After a plastic bag's seam has been welded and cooled, a wheel presses a pattern into it. Distances are forward from the machine's mounting plate, in mm.

- The seam is 10 wide, with its middle at 46.
- The wheel presses against a soft-tyred wheel, 49 in diameter, whose tyre runs from 36 to 54. The axles are parallel and 49 apart when the two touch.
- The force between them is 52 N as normally set. With the spring screwed right down it is 85 x 47 / 29 = 138 N.
- The film and the soft wheel drive it, at 12.4 m/min.
- It runs on one 6201 ball bearing (12 x 32 x 10), which sits from 41 to 51 on a fixed axle. The axle's shoulder behind the bearing is 16 across.
- Two belts pass in front, from 57 on. The arm that carries the axle ends at 22.
- Eight hours a day in dry rooms, 3,000 wheels a year.

Only the seam should be marked, so just a middle band of the rim touches. It is 49 mm in diameter and 12 mm wide, which covers the 10 mm seam with 1 mm over on each side. The rim beside it is 1.5 mm lower. The band runs from 40 to 52 mm and stays within the soft tyre.

The pattern is knurled in the lathe, in the same setting as the turning. Free-cutting steel takes both well, and chrome plating finishes it.

A single bearing resists tilting poorly, so its middle lies exactly under the band's, at 46 mm, and the 138 N passes straight through it. The outer ring turns under a load that stands still and would creep in a loose seat. The bore is therefore 31.98 mm, a light press fit. A shoulder with a 27 mm opening backs the outer ring only, and a circlip in a 33.7 mm groove holds it in front.

The wheel is 18 mm wide and ends at 55 mm, 2 mm behind the belts.

The part in FreeCAD (millimetres):

```python
"""Embossing wheel."""

import FreeCAD as App
import Part
from FreeCAD import Vector

W_6201 = 10
SEAT_6201 = 31.98
SEAM_AHEAD = 46
WHEEL_D = 49
IDLER_BEARING = SEAM_AHEAD - W_6201 / 2
WHEEL_EYE = 27
AXLE_END = IDLER_BEARING + W_6201
CIRCLIP_D, CIRCLIP_GROOVE = 33.7, (AXLE_END, AXLE_END + 1.3)  # DIN 472 32 x 1.2
EMBOSS_W, KNURL_W, KNURL_STEP = 18, 12, 1.5


def turned(profile):
    """Revolves corners (diameter, z) about z."""
    points = [Vector(d / 2, 0, z) for d, z in profile]
    section = Part.Face(Part.makePolygon(points + points[:1]))
    return section.revolve(Vector(0, 0, 0), Vector(0, 0, 1), 360)


def stepped(start, steps, edge=0.4):
    """A shaft along z from start: (diameter, end) for each step, with both ends chamfered."""
    profile, z = [(0, start), (steps[0][0] - 2 * edge, start)], start + edge
    for d, end in steps:
        profile += [(d, z), (d, end)]
        z = end
    return turned(profile[:-1] + [(d, z - edge), (d - 2 * edge, z), (0, z)])


def bore(d, start, end):
    return Part.makeCylinder(d / 2, end - start, Vector(0, 0, start))


def bearing_pocket(back, front):
    """The bore of a wheel that runs on one 6201, with a DIN 472 groove."""
    eye = bore(WHEEL_EYE, back, front)
    seat = turned([(0, IDLER_BEARING), (SEAT_6201, IDLER_BEARING), (SEAT_6201, front - 1), (SEAT_6201 + 2, front), (0, front)])
    groove = bore(CIRCLIP_D, *CIRCLIP_GROOVE)
    return eye.multiFuse([seat, groove])


back, front, side = SEAM_AHEAD - EMBOSS_W / 2, SEAM_AHEAD + EMBOSS_W / 2, WHEEL_D - 2 * KNURL_STEP
part = stepped(back, [(side, SEAM_AHEAD - KNURL_W / 2), (WHEEL_D, SEAM_AHEAD + KNURL_W / 2), (side, front)])  # the raised band is knurled
part = part.cut(bearing_pocket(back, front))

result = part.removeSplitter()
Part.show(result)
```
